This is the last turning piece of a robot arm: the customer's tool is screwed to its front, and its back sits on a reducer. Datum: front face z = 0, reducer behind; mm.

- Front: recess 44 H7, 3 deep, kept clear; a 4 H7 dowel hole on a 56 circle; eight M4 on the same circle, the first 22.5° from the dowel.
- Reducer output: 40 across, face at z −9, six M5 threads on 27, the first 30° from a 3 mm pin hole at radius 13.5, which lies at the dowel hole's angle.
- Fixed parts behind: reducer neck, 62 across, at z −13.5; screw heads on a 71 circle, tops at z −11.
- A lip seal for a 64 shaft sits between z −3 and −10, its lip at z −7.5. It is in place before the flange goes in.
- Load: 12 kg, centred 110 in front (13 N m at rest); 44 N m twist.
- Up to 117 rpm, IP67.
- A zero mark must be visible in front of the seal, opposite the dowel hole, in line with the zero hole of the fixed cap round the seal.
- 500 a year.

Tools are changed often and a seal runs on the rim, so threads and surface both want steel: C45, turned from bar and blackened. At this size the weight is small.

Only 9 mm lie between tool face and reducer. The recess takes 3 mm and leaves a 6 mm floor. Low-head M5 screws sink 3.5 mm into it, level with the recess floor, with 2.5 mm of steel under their heads. By friction they hold 6 × 8.5 kN × 0.15 × 0.0135 m = 103 N m, over twice the 44 needed. That takes grade 12.9: the usual 8.8 yields before it reaches 8.5 kN.

A skirt reaches 4 mm over the output and centres the flange. It stops 0.5 mm short of the fixed neck. A stepped pin sets the angle: its 2.5 mm shank is pressed into a 2.48 mm hole in the floor, and its 3 mm head enters the output. The head is a diamond, relieved toward and away from the axis, so that the skirt alone does the centring.

The 64 mm rim is 10.5 mm wide and reaches past the back of the seal. A sharp back edge would cut the seal's lip when the flange is pushed in, so that edge has a lead-in, 1 mm deep and 2 mm long, with its corners polished round. The full diameter starts at z −8.5, still 1 mm behind the lip. The M4 threads go right through the rim, with 2 mm of steel to the seal track and 1 mm at the small end of the lead-in; they bypass the seal, so the tool's screws need thread lock to close them. The M5 holes bypass it too, through the joint with the reducer, so that face gets liquid gasket. A small drilled dot on the rim marks zero.

CAD program (build123d, mm):

```python
"""Tool flange."""

import math
from collections import namedtuple
from build123d import *

X, Y, Z = Vector(1, 0, 0), Vector(0, 1, 0), Vector(0, 0, 1)
FLANGE_Z = 100  # wrist centre to the tool flange
PRESS = 0.02  # a seat is this much smaller than the bearing or dowel that is pressed in
LEAD = 0.8  # lead-in of bores and spigots
EDGE = 0.4  # chamfer on the cut edges that a hand meets
PILOT = 4  # depth of the recess that centres a link on its reducer's output
PIN_SHANK = {3: 2.5, 4: 3, 6: 4, 8: 6}
PITCH = {3: 0.5, 4: 0.7, 5: 0.8, 6: 1, 8: 1.25, 10: 1.5, 12: 1.75, 16: 2, 20: 2.5}
CLEAR = {3: 3.4, 4: 4.5, 5: 5.5, 6: 6.6, 8: 9, 10: 11, 16: 18, 20: 22}
Reducer = namedtuple("Reducer", "d flange spigot back neck neck_top out face circle screw count out_circle out_screw out_angles dowel input_d input_top bore")
WRIST_GEAR = Reducer(79, 6, 48, 2.5, 62, 25.5, 40, 30, 71, 4, 8, 27, 5, range(30, 360, 60), 3, 18, 12, 10)
J6_SEAT_Z = 61
J6_SEAL = (64, 80, 7)
FLANGE_RECESS, FLANGE_DEPTH, FLANGE_CIRCLE = 44, 3, 56  # tool flange: a clear 44 H7 recess, eight M4 on 56, a 4 H7 dowel hole
Seat = namedtuple("Seat", "at way d height inner lead back", defaults=(0, 0, False))
Pocket = namedtuple("Pocket", "plane length width r height")
Rim = namedtuple("Rim", "plane outline inside", defaults=(False,))
Holes = namedtuple("Holes", "spots way d depth kind drilled pitch sink", defaults=("drill", 0, 0, None))


def facing(at, way):
    """The plane at a point that looks along way."""
    way = Vector(way).normalized()
    across = Y if abs(way.X) > 0.5 else X
    return Plane(at, x_dir=across - way * across.dot(way), z_dir=way)


def polar(r, angle, axis=Z):
    """A point at radius r about an axis; the angle counts from x (from y, about x) and rises toward z (toward y, about z)."""
    u, v = (X, Y) if abs(axis.Z) else (X, Z) if abs(axis.Y) else (Y, Z)
    return u * (r * math.cos(math.radians(angle))) + v * (r * math.sin(math.radians(angle)))


def circle(at, axis, d, angles):
    """Points on a bolt circle: at the given angles, or a count of them half a step off the axes."""
    angles = [(k + 0.5) * 360 / angles for k in range(angles)] if isinstance(angles, int) else angles
    return [Vector(at) + polar(d / 2, a, axis) for a in angles]


def tapped(spots, way, m, depth, through=False, pitch=None):
    pitch = pitch or PITCH[m]
    return Holes(spots, way, m, depth + (2 * pitch if through else 0), "tap", depth + (4 if through else 3) * pitch, pitch)


def clearance(spots, way, m, depth, sink=None):
    return Holes(spots, way, CLEAR[m], depth, sink=sink)


def reamed(spots, way, d, depth):
    return Holes(spots, way, d, depth, "ream", depth + 2)


def beside_rim(rim, off, z=0):
    """A line that keeps "off" from a rim, on the side away from the metal, at height z over its face."""
    return rim.plane * rim.outline.outer_wire().offset_2d(-off if rim.inside else off, Kind.INTERSECTION).moved(Pos(0, 0, z))


def turned(profile, at=(0, 0, 0), way=Z):
    """A solid of revolution from a closed profile of (diameter, height)."""
    plane = facing(at, way)
    outline = Wire.make_polygon([plane.from_local_coords((d / 2, 0, z)) for d, z in profile])
    return Solid.revolve(Face(outline), 360, Axis(plane.origin, plane.z_dir))


def slab(plane, length, width, r, height, taper=0):
    """A rounded rectangle, raised from a plane."""
    with BuildPart() as part:
        with BuildSketch(plane):
            SlotOverall(length, width) if 2 * r >= width else RectangleRounded(length, width, r)
        extrude(amount=height, taper=taper)
    return part.part


def core_d(holes):
    """The drill that goes before a tap or reamer."""
    return round(holes.d - (holes.pitch - 0.001 if holes.kind == "tap" else 0.2), 1)


def cutters(feature):
    """The solids that one feature takes away."""
    if isinstance(feature, Pocket):
        return [slab(*feature)]
    if isinstance(feature, Rim):
        cone = Solid.make_loft([beside_rim(feature, EDGE, -2 * EDGE), beside_rim(feature, -2 * EDGE, EDGE)], ruled=True)
        return [cone if feature.inside else Solid.extrude(Face(beside_rim(feature, 2 * EDGE, -2 * EDGE)), feature.plane.z_dir * 3 * EDGE) - cone]
    if isinstance(feature, Seat):
        d, h, lead = feature.d, feature.height, feature.lead
        mouth = [(d, lead - LEAD), (d + 2 * LEAD, lead), (d + 2 * LEAD, h)] if lead else [(d, h)]
        return [turned([(feature.inner, 0), (d, 0), *dict.fromkeys(mouth), (feature.inner, h)], feature.at, feature.way)]
    d, depth = feature.d, feature.depth
    core = core_d(feature)
    foot = [(0, -feature.drilled), (core, -feature.drilled), (core, -depth)] if feature.drilled else [(0, -depth)]
    top = [(d, 0), (feature.sink[0], 0), feature.sink, (0, feature.sink[1])] if feature.sink else [(d, 1), (0, 1)]
    return [turned([*foot, (d, -depth), *top], spot, feature.way) for spot in feature.spots]


def cut(*solids):
    add(list(solids), mode=Mode.SUBTRACT)


def machine(features):
    """Cuts seats, pockets, rims and holes into the part that is being built."""
    for feature in features:
        cut(*cutters(feature))


FLANGE_SCREWS = circle((0, 0, 0), Z, FLANGE_CIRCLE, 8)
FLANGE_DOWEL = circle((0, 0, 0), Z, FLANGE_CIRCLE, [0])
Round = namedtuple("Round", "outside bore holes", defaults=((), ()))


def steps(*lands, lead=0.5):
    """An outside of lands (diameter, from, to), both ends chamfered."""
    points = [point for d, low, high in lands for point in ((d, low), (d, high))]
    (d0, z0), (d1, z1) = points[0], points[-1]
    return [(d0 - 2 * lead, z0), (d0, z0 + lead), *points[1:-1], (d1, z1 - lead), (d1 - 2 * lead, z1)]


def bores(*lands, lead=0.5):
    """A bore of lands (diameter, from, to), both mouths chamfered."""
    points = [point for d, low, high in lands for point in ((d, low), (d, high))]
    (d0, z0), (d1, z1) = points[0], points[-1]
    return [(d0 + 2 * lead, z0), (d0, z0 + lead), *points[1:-1], (d1, z1 - lead), (d1 + 2 * lead, z1)]


J6_FACE_Z = J6_SEAT_Z + WRIST_GEAR.face
FLANGE_BACK, FLANGE_SEAT = J6_FACE_Z - FLANGE_Z, -FLANGE_DEPTH - 3.5  # the low screw heads lie under the recess's floor
FLANGE_BOTTOM, FLANGE_RIM = FLANGE_BACK - PILOT, FLANGE_BACK - 1.5
FLANGE_BOLTS = circle(Z * FLANGE_SEAT, Z, WRIST_GEAR.out_circle, WRIST_GEAR.out_angles)
FLANGE_MARK = Holes([Vector(-J6_SEAL[0] / 2, 0, -1.7)], -X, 1.5, 1.5)  # the zero mark, opposite the dowel hole and in front of the seal
TOOL_FLANGE = Round(steps((48, FLANGE_BOTTOM, FLANGE_RIM), (J6_SEAL[0], FLANGE_RIM, 0)), bores((WRIST_GEAR.out, FLANGE_BOTTOM, FLANGE_BACK), (0, FLANGE_BACK, -FLANGE_DEPTH), (FLANGE_RECESS, -FLANGE_DEPTH, 0)),
                    [clearance(FLANGE_BOLTS, Z, 5, 4, sink=(9.5, 3.5)), tapped(FLANGE_SCREWS, Z, 4, -FLANGE_RIM, through=True), reamed(FLANGE_DOWEL, Z, 4, 5),
                     reamed([Vector(WRIST_GEAR.out_circle / 2, 0, -FLANGE_DEPTH)], Z, PIN_SHANK[WRIST_GEAR.dowel] - PRESS, 7), FLANGE_MARK])
TOOL_FLANGE.outside[3:4] = [(J6_SEAL[0] - 2, FLANGE_RIM), (J6_SEAL[0], FLANGE_RIM + 2)]  # the lead-in that opens the seal's lip; its corners are polished round
shape = TOOL_FLANGE

with BuildPart() as part:
    with BuildSketch(Plane.XZ):
        inside = shape.bore or [(0, shape.outside[0][1]), (0, shape.outside[-1][1])]
        Polygon(*[(d / 2, z) for d, z in (*shape.outside, *reversed(inside))], align=None)
    revolve(axis=Axis.Z)
    machine(shape.holes)

result = part.part
```
